Please design a ten-tooth pinion for the third of four meshes in a small servo. It turns freely on a fixed, hardened pin of 1.5 mm and carries a brass wheel that drives it.

Heights are from the lower thrust face. The upper thrust face is at 4.9 mm, and the pinion needs 0.25 mm of end play between the two. The brass wheel's hub lies from 0.2 to 1.8 mm; it must turn with the pinion and run true to it. The driven wheel lies from 2.2 to 4.75 mm, on an axis 9.0 mm away. It is brass with 35 teeth, module 0.4, a pressure angle of 25° and a profile shift of -0.2.

At stall the pinion passes on 0.09 N·m. Unloaded it turns at about 730 rpm, in grease. We make 30,000 servos a year, one pinion in each.

At a pitch radius of 2 mm, 0.09 N·m puts 45 N on one small tooth, and each pinion tooth works 3.5 times as often as a wheel tooth. So the pinion is 42CrMo4, bought heat treated, at a hardness that can still be hobbed. No later hardening can distort it.

A profile shift of +0.2 matches the wheel and keeps ten teeth of 25° free of undercut, which needs about 0.11. The root circle is then 3.16 mm, which leaves 0.8 mm of steel around the 1.515 mm bore.

The length is 4.65 mm. Over 1.7 mm at one end, the teeth are turned down to 4.1 mm. This leaves a splined stub for the brass wheel: it carries torque through the flanks, runs true because it is hobbed with the teeth, and needs no extra cut but the turning. The full teeth above it are 2.95 mm long and cover the driven wheel's 2.55.

CAD program (CadQuery, mm):

```python
"""Second pinion, drawn upside down: z = 0 is the end at the upper thrust face, and the brass wheel's stub is on top."""

import math
import cadquery as cq

TURRET_TOP = 30.6
PIN_BOSS_UNDER = 35.5
SLOW_THIN = 0.015
SECOND_PINION = (0.4, 10, 0.2, SLOW_THIN, 25)
PIN_D = 1.5
EDGE = 0.1
RUNNING = 0.015
SHORT_BORE = PIN_D + RUNNING
END_PLAY = 0.25
SECOND_L = PIN_BOSS_UNDER - TURRET_TOP - END_PLAY
SECOND_STUB_D = 4.1
SECOND_STUB_L = 1.7


def tip_d(gear):
    module, teeth, shift, *_ = gear
    return module * (teeth + 2 + 2 * shift)


def root_d(gear):
    module, teeth, shift, *_ = gear
    return module * (teeth - 2.5 + 2 * shift)


def polar(r, degrees):
    return r * math.cos(math.radians(degrees)), r * math.sin(math.radians(degrees))


def gear_outline(gear, outside):
    """Involute teeth with round roots, the first on +x; outside sets their tip diameter."""
    module, teeth, shift, thin, pressure_angle = gear
    alpha, pitch_r = math.radians(pressure_angle), module * teeth / 2
    base_r, root_r, tip_r = pitch_r * math.cos(alpha), root_d(gear) / 2, outside / 2
    thickness = module * (math.pi / 2 + 2 * shift * math.tan(alpha)) - thin
    start_r = max(base_r, root_r + 0.3 * module)
    middle_r = (start_r + tip_r) / 2

    def spot(r, tooth, side):
        roll = math.acos(min(base_r / r, 1))
        half = thickness / (2 * pitch_r) + math.tan(alpha) - alpha - math.tan(roll) + roll
        return polar(r, 360 * tooth / teeth + side * math.degrees(half))

    outline = cq.Workplane("XY").moveTo(*spot(start_r, 0, -1))
    for k in range(teeth):
        outline = (
            outline
            .threePointArc(spot(middle_r, k, -1), spot(tip_r, k, -1))
            .threePointArc(spot(tip_r, k, 0), spot(tip_r, k, 1))
            .threePointArc(spot(middle_r, k, 1), spot(start_r, k, 1))
            .threePointArc(spot(root_r, k + 0.5, 0), spot(start_r, k + 1, -1))
        )
    return outline.close()


gear = SECOND_PINION
length = SECOND_L
bore = SHORT_BORE
stub_d = SECOND_STUB_D
stub_l = SECOND_STUB_L

tip = tip_d(gear) / 2
blank = (
    cq.Workplane("XZ")
    .polyline([
        (bore / 2, 0),
        (tip - EDGE, 0),
        (tip, EDGE),
        (tip, length - stub_l),
        (stub_d / 2, length - stub_l),
        (stub_d / 2, length - EDGE),
        (stub_d / 2 - EDGE, length),
        (bore / 2 + EDGE, length),
        (bore / 2, length - EDGE),
    ])
    .close()
    .revolve(360, (0, 0, 0), (0, 1, 0))
)

result = blank.intersect(gear_outline(gear, tip_d(gear) + 0.02).extrude(length))
```
